Beside the mast of a pallet stacker, a lift cylinder's barrel, 60 mm in diameter, slides up and down just behind the chassis side plate. Hands and clothing must be kept away from it, from the side and from behind.

Measured from the cylinder's axis, rearward and outward:
- The side plate ends 18 mm in front of the axis. Its outer face is 39 mm outward, and its rear edge runs from 85 to 731 mm above the floor. The guard may be welded to it.
- The back of the fixed mast rail is 33 mm inward. The mast is lowered in from above after the chassis is painted, so the guard must not touch it. Its foot plate goes down past the guard too, and reaches 34 mm rearward and 25 mm outward.
- The lifting carriage passes 70 mm behind the axis.
- The barrel's lower end travels from 86 to 1505 mm above the floor. Below it only the 40 mm ram is left.
- It must stand a push of 500 N by a knee or a trolley.

Two per truck, one for each side, 600 a year.

Two sides need closing, and the third edge has to stay free of the mast, so this is one sheet with one fold. I take 5 mm S235, laser-cut and folded with a 5 mm inside radius. It is welded to the side plate's rear edge, flush with its outer face, and painted.

The outer leg runs 60 mm back from the side plate and leaves 4 mm beside the barrel. The rear leg stands with its inner face 37 mm behind the axis, 7 mm clear of the barrel, 3 mm clear of the mast's foot plate as that is lowered in, and well in front of the carriage. It turns inward and stops 4 mm short of the rail's back, too narrow for a finger but enough to lower the mast past.

The guard runs from 88 to 727 mm above the floor, just inside the ends of the edge that carries it. A 500 N push on the free edge, 66 mm from the fold and spread over 200 mm of height, gives about 40 MPa.

This guard alone does not keep hands away. With the mast raised, a finger fits between its top edge and the ram, and the barrel's end then comes down past that edge with 4 and 7 mm to spare and shears it. The front counts too: above the side plate it is open, and the barrel's end passes that plate's top edge with only 3 mm to spare. A taller guard welded on here can't close it. The cylinder's hose valve comes down there with the mast and reaches 54 mm in front of the axis, so a front sheet would stand at least 24 mm off the barrel, and a finger fits in.

So I ask the mast's designer for a second guard on each side, screwed to the fixed mast once that is in:
- It closes the barrel's front, side and back, 4 mm off the barrel on each, and stands the same 500 N.
- It starts at the top edges of this guard and the side plate, with no gap over 4 mm. This guard's top edge is left straight and level for it.
- It ends 1600 mm above the floor. That is 95 mm above the barrel's end at full lift. It is also 100 mm below the lowest position of the yoke on top of the barrels, which leaves room for a hand.
- At its top, all four corners beside the round barrel, also those at the rail, are filled until no gap is wider than 10 mm. Left square, they let in a finger 15 mm thick, and ISO 13857 then asks for 120 mm down to the barrel's end. For 10 mm it asks for 80 mm.
- At the foot of its front, a ledge reaches forward to the chassis bulkhead. Without it, a hand could reach down through the 48 mm slot between bulkhead and barrel. On one side the ledge needs a hole for the control cables that rise there.

The truck must not lift until both are fitted. The model below is the lower guard alone.

The part in CadQuery (millimetres):

```python
"""Cylinder guard. x runs rearward and y outward; the cylinder's axis is at x = -150, y = 361.
z = 0 is the guard's mid-height, 407.5 above the floor."""

import cadquery as cq

BODY_Y = 400
BODY_REAR = -168
GUARD_X, GUARD_T, GUARD_Z = -108, 5, (88, 727)
MAST_Y = 328

x, y = GUARD_X - GUARD_T, BODY_Y - GUARD_T  # the inner faces of the sheet

guard = (
    cq.Workplane("XY")
    .polyline(
        [
            (BODY_REAR, BODY_Y),
            (GUARD_X, BODY_Y),
            (GUARD_X, MAST_Y + 4),
            (x, MAST_Y + 4),
            (x, y),
            (BODY_REAR, y),
        ]
    )
    .close()
    .extrude((GUARD_Z[1] - GUARD_Z[0]) / 2, both=True)
)

# The bend
guard = guard.edges(cq.selectors.NearestToPointSelector((x, y, 0))).fillet(GUARD_T)
guard = guard.edges("|Z and >X and >Y").fillet(2 * GUARD_T)

result = guard
```
